Staff load boxes by hand into an open basket on a cart. Two tube hoops with wire grids make its sides; this part is to close the floor and both ends.

- Datum: the middle of the deck's top, which backs the floor for 330 mm either way along.
- Hoops: 25 mm tube, 602 mm apart between centres, 822 mm long outside, bent to 50 mm at the tube's centre. They stand on this part and are welded to it.
- Deck threads, M6: at 0 and 300 mm either way along, 244 mm either side.
- Cables leave the hoops downward, 308 mm ahead of the middle, through 18 mm holes.
- Load: 300 kg on the floor, in boxes 300 mm high. In a hard stop the boxes push on an end with 0.5 kN.
- Boxes are lifted over the rear end, as a console bridges the hoops near the front, with its underside 403 mm above the deck. The ends may rise 450 mm at most. Arms rub on their top edges.
- 60 a year.

Floor and ends can be one sheet, because the hoops already give the curve to follow. Its inside radius is 62.5 mm, the hoop's 50 mm plus half the tube, so it nests against both hoops and the welds need no filler pieces. There is also no seam in the corner to catch a box.

As the deck backs all but the last 18 mm of the flat floor at each end, 1.5 mm DC01 is enough, and it rolls easily. The ends are held by hoop legs on both sides against the 0.5 kN push. They rise 331 mm above the deck, enough to hold a 300 mm box and well under the limit.

Each top edge is folded inward in a 13 mm hem, which gives arms a round edge and stiffens the wall. The hem stops 9 mm short of the sheet's sides, where it would otherwise run into the hoop legs. Half-round notches in the floor's edges let the cables through.

The model, in CadQuery:

```python
"""Basket sheet. Floor and end walls in one, rolled round the hoops and hemmed at the top.

z counts from the ground, so the datum, the middle of the deck's top, is at (0, 0, 444). The front is at -x.
"""

import cadquery as cq

LENGTH = 825
END = LENGTH / 2
SKIN = 1.5
END_IN = END - SKIN
DECK_Z = 444
TUBE_D = 25
HOOP_R = 50
HOOP_Y = 301
HARNESS_D = 18
HARNESS_FOOT_X = -308
WALL_Z, HEM, HEM_Y = 775, 13, 292
BASKET_SCREW_X, BASKET_SCREW_Y = 300, 244
CLEARANCE = {2.5: 2.9, 3: 3.4, 4: 4.5, 5: 5.5, 6: 6.6, 8: 9}
BOTH = (1, -1)


def trough(length, z, r):
    """A block from z up to the hem, with its lower ends rounded."""
    return (
        cq.Workplane("XY", origin=(0, 0, z))
        .rect(length, 2 * HOOP_Y)
        .extrude(fold - 1 - z)
        .edges("|Y and <Z")
        .fillet(r)
    )


def holes(places, d, depth=16):
    return cq.Workplane("XY", origin=(0, 0, DECK_Z + SKIN)).pushPoints(places).circle(d / 2).extrude(-depth)


BASKET_SCREWS = [(i * BASKET_SCREW_X, s * BASKET_SCREW_Y) for i in (-1, 0, 1) for s in BOTH]

fold = WALL_Z - 1.5 * SKIN  # the middle of the hem's bend
bend_r = HOOP_R + TUBE_D / 2
sheet = trough(LENGTH, DECK_Z, bend_r + SKIN).cut(trough(2 * END_IN, DECK_Z + SKIN, bend_r))

hem = (
    cq.Workplane("XZ")
    .moveTo(END, fold - 2)
    .lineTo(END, fold)
    .threePointArc((END - 1.5 * SKIN, WALL_Z), (END - 3 * SKIN, fold))
    .lineTo(END - 3 * SKIN, WALL_Z - HEM)
    .lineTo(END - 2 * SKIN, WALL_Z - HEM)
    .lineTo(END - 2 * SKIN, fold)
    .threePointArc((END - 1.5 * SKIN, WALL_Z - SKIN), (END_IN, fold))
    .lineTo(END_IN, fold - 2)
    .close()
    .extrude(HEM_Y, both=True)
)

result = (
    sheet.union(hem)
    .union(hem.mirror("YZ"))
    .cut(holes(BASKET_SCREWS, CLEARANCE[6]))
    .cut(holes([(HARNESS_FOOT_X, s * HOOP_Y) for s in BOTH], HARNESS_D + 6))
)
```
